An open laptop stands almost upright on a robot, leaning back 15 degrees on a tray. When the robot brakes it could tip forward. Two of these pieces hold its lower edge, each with up to 20 N at the tip.

Datum: the tray's front face and the laptop's lower edge. The laptop's keyboard side lies 30 mm in front of the face. Its keys begin 104 mm up, and the touch pad reaches 47 mm from the middle. The laptop must still slide out upward.

The tray is 3 mm sheet, with a 3 mm lip under the laptop. It has two countersunk M3 holes 69 mm each side of the middle, 56 and 76 mm up. Behind each pair lies a strut with M3 threads, which may be spaced off the tray. Ten a year.

The piece has to go round the tray's lip, from its back to the laptop's front, and stay narrow on the palm rest. A flat steel bar of 10 x 3 mm, bent twice into a J, does that. S235 takes the bends easily, and black powder protects it.

The front leg reaches 45 mm up, far short of the keys, and at 69 mm from the middle it clears the touch pad. Its inner face stands 31 mm from the tray, which leaves 1 mm for a felt pad. Nothing closes over the top, so the laptop slides out.

With 20 N at the tip, the moment at the web is about 1 N m. The section has 10 x 3² / 6 = 15 mm³, so the stress is 66 MPa.

The rear leg lies flat between tray and strut and ends at 85 mm. Two 3.4 mm holes let the M3 screws clamp all three together, and two screws keep the hook from turning.

The part in CadQuery (millimetres):

```python
"""Laptop hook. y runs up the tray from the laptop's lower edge, and z forward from the tray's front face."""

import math
import cadquery as cq

CLEAR = {3: 3.4, 4: 4.5, 5: 5.5, 8: 9}
LAPTOP_THICK = 28
TRAY_THICK = 3
HOOK_WIDTH = 10
HOOK_LENGTH = 45
LAPTOP_PAD = (25, 100, 2)
HOOK_PAD = (HOOK_WIDTH, 30, 1)
HOOK_BACK, HOOK_SCREW_Y = 85, (56, 76)


def bend_radius(thick):
    """Inside a bend: one thickness, and a quarter more from 3 mm."""
    return thick if thick < 3 else math.ceil(1.25 * thick)


HOOK_HIGH = LAPTOP_PAD[2] + LAPTOP_THICK + HOOK_PAD[2] + TRAY_THICK

t = TRAY_THICK
hook = (
    cq.Workplane("YZ")
    .polyline([
        (HOOK_LENGTH, HOOK_HIGH),
        (-2 * t, HOOK_HIGH),
        (-2 * t, -2 * t),
        (HOOK_BACK, -2 * t),
        (HOOK_BACK, -t),
        (-t, -t),
        (-t, HOOK_HIGH - t),
        (HOOK_LENGTH, HOOK_HIGH - t),
    ])
    .close()
    .extrude(HOOK_WIDTH / 2, both=True)
)

# Inside and outside of the two bends
hook = hook.edges("|X").filter(lambda e: abs(e.Center().y + t) < 0.01).fillet(bend_radius(t))
hook = hook.edges("|X and <Y").fillet(bend_radius(t) + t)

screw_holes = (
    cq.Workplane("XY", origin=(0, 0, -t))
    .pushPoints([(0, y) for y in HOOK_SCREW_Y])
    .circle(CLEAR[3] / 2)
    .extrude(-t)
)

result = hook.cut(screw_holes)
```
